We need a finger-operated lever that locks the folding arm of a spraying drone. It turns on a shoulder screw, 5 mm in diameter and 10 mm long, standing on a flat pad. With the pivot as datum, a fixed 5 mm steel stud on the arm stands 16 mm away and 8 mm above the pad. The lever must draw it toward the pivot to take up all play and hold about 200 N in a hard landing. On the opposite side, 10.5 mm from the pivot, the pad has detent dimples for shut and for 45 degrees open; the lever opens clockwise, seen from above. A 3 mm stop pin stands 10.5 mm from the pivot, 87 degrees clockwise from the shut dimple. Gloves, dust and spray are normal. Yearly quantity: 1,200.

A plain hook would leave play, so the lever's underside has a curved groove whose centre lies 1 mm off the pivot. Over the 16 mm to the stud that is a wedge of 3.6 degrees: shallow enough for friction to hold it, and it finishes 0.03 mm tight.

The groove is 6 mm wide and 8.3 mm deep, which clears the stud's top and leaves a 1.5 mm roof against dirt. Beside its closed end 4 mm of metal carries the pull. Ignoring the roof, 200 N acting 5 mm off gives about 50 MPa.

At 9.8 mm thick, the lever turns freely under the 10 mm shoulder. Its short tail takes an M4 ball plunger for the dimples, and the tail's flank meets the stop pin when open. The finger end widens to 19 mm and has a 3 mm ridge for gloves. It is milled from 6061, first from above, then the groove from below, and anodised.

The model, in FreeCAD:

```python
"""Latch."""

import math
import FreeCAD as App
import Part
from FreeCAD import Vector

LATCH_AT = -8
STUD_AT = 8
STUD_D = 5
LATCH_L = 40
LATCH_W = 19
LATCH_WAIST = 14
LATCH_T = 9.8
LATCH_TAIL = 10.5
TAIL_R = 4
LATCH_RIDGE = (5, 3)
CAM_OFFSET, CAM_W, CAM_DEEP, CAM_DRAW = 1, 6, 8.3, 0.03  # the latch's groove is a wedge of 3.6 degrees that draws the joint tight


def belt(*wheels):
    """The face inside a taut band round circles (x, y, r), anticlockwise; r below 0 is a hollow, 0 a corner."""
    wheels = list(wheels)
    runs, edges = [], []
    for (x0, y0, r0), (x1, y1, r1) in zip(wheels, wheels[1:] + wheels[:1]):
        a = math.atan2(y1 - y0, x1 - x0) - math.acos((r0 - r1) / math.hypot(x1 - x0, y1 - y0))
        out = Vector(math.cos(a), math.sin(a), 0)
        runs.append((Vector(x0, y0, 0) + out * r0, Vector(x1, y1, 0) + out * r1, out))
    for (p, q, out), (after, _, turned), (x, y, r) in zip(runs, runs[1:] + runs[:1], wheels[1:] + wheels[:1]):
        edges.append(Part.LineSegment(p, q).toShape())
        if (after - q).Length > 1e-6:
            middle = Vector(x, y, 0) + (out + turned).normalize() * r
            edges.append(Part.Arc(q, middle, after).toShape())
    return Part.Face(Part.Wire(edges))


def slot(length, width):
    """A face with round ends, centred on the origin, along x."""
    r = width / 2
    x = length / 2 - r
    return Part.Face(Part.Wire([
        Part.LineSegment(Vector(-x, -r, 0), Vector(x, -r, 0)).toShape(),
        Part.Arc(Vector(x, -r, 0), Vector(x + r, 0, 0), Vector(x, r, 0)).toShape(),
        Part.LineSegment(Vector(x, r, 0), Vector(-x, r, 0)).toShape(),
        Part.Arc(Vector(-x, r, 0), Vector(-x - r, 0, 0), Vector(-x, -r, 0)).toShape(),
    ]))


def arc_slot(radius, start, end, width):
    """A face with round ends along an arc about the origin, angles in radians."""
    def polar(r, a):
        return Vector(r * math.cos(a), r * math.sin(a), 0)

    r, middle = width / 2, (start + end) / 2
    inner, outer = radius - r, radius + r
    start_tip = polar(radius, start) + polar(r, start - math.pi / 2)
    end_tip = polar(radius, end) + polar(r, end + math.pi / 2)
    return Part.Face(Part.Wire([
        Part.Arc(polar(outer, start), polar(outer, middle), polar(outer, end)).toShape(),
        Part.Arc(polar(outer, end), end_tip, polar(inner, end)).toShape(),
        Part.Arc(polar(inner, end), polar(inner, middle), polar(inner, start)).toShape(),
        Part.Arc(polar(inner, start), start_tip, polar(outer, start)).toShape(),
    ]))


LATCH_HUB = 8
LATCH_HOLES = [
    Part.makeCylinder(5 / 2, LATCH_T),  # reamed
    Part.makeCylinder(4 / 2, LATCH_T, Vector(-LATCH_TAIL, 0, 0)),  # tapped
]

reach, w, waist = STUD_AT - LATCH_AT, LATCH_W / 2, LATCH_WAIST / 2
flank = [(0, 0, LATCH_HUB), (reach - 2, waist + 30, -30), (LATCH_L - 2, w - 2, 2)]
cam = math.hypot(reach, CAM_OFFSET) + STUD_D / 2 - CAM_DRAW - CAM_W / 2

outline = belt((-LATCH_TAIL, 0, TAIL_R), *((x, -y, r) for x, y, r in flank), *reversed(flank))
body = outline.extrude(Vector(0, 0, LATCH_T))

ridge = slot(LATCH_L - 1 - LATCH_HUB, LATCH_RIDGE[0]).extrude(Vector(0, 0, LATCH_RIDGE[1]))  # finger ridge
ridge.translate(Vector((LATCH_HUB + LATCH_L - 1) / 2, 0, LATCH_T))
body = body.fuse(ridge).removeSplitter()

groove = arc_slot(cam, -CAM_OFFSET / reach, math.radians(60), CAM_W).extrude(Vector(0, 0, CAM_DEEP))  # hooks the stud
groove.translate(Vector(0, CAM_OFFSET, 0))

result = body.cut(groove).cut(LATCH_HOLES).removeSplitter()
Part.show(result)
```
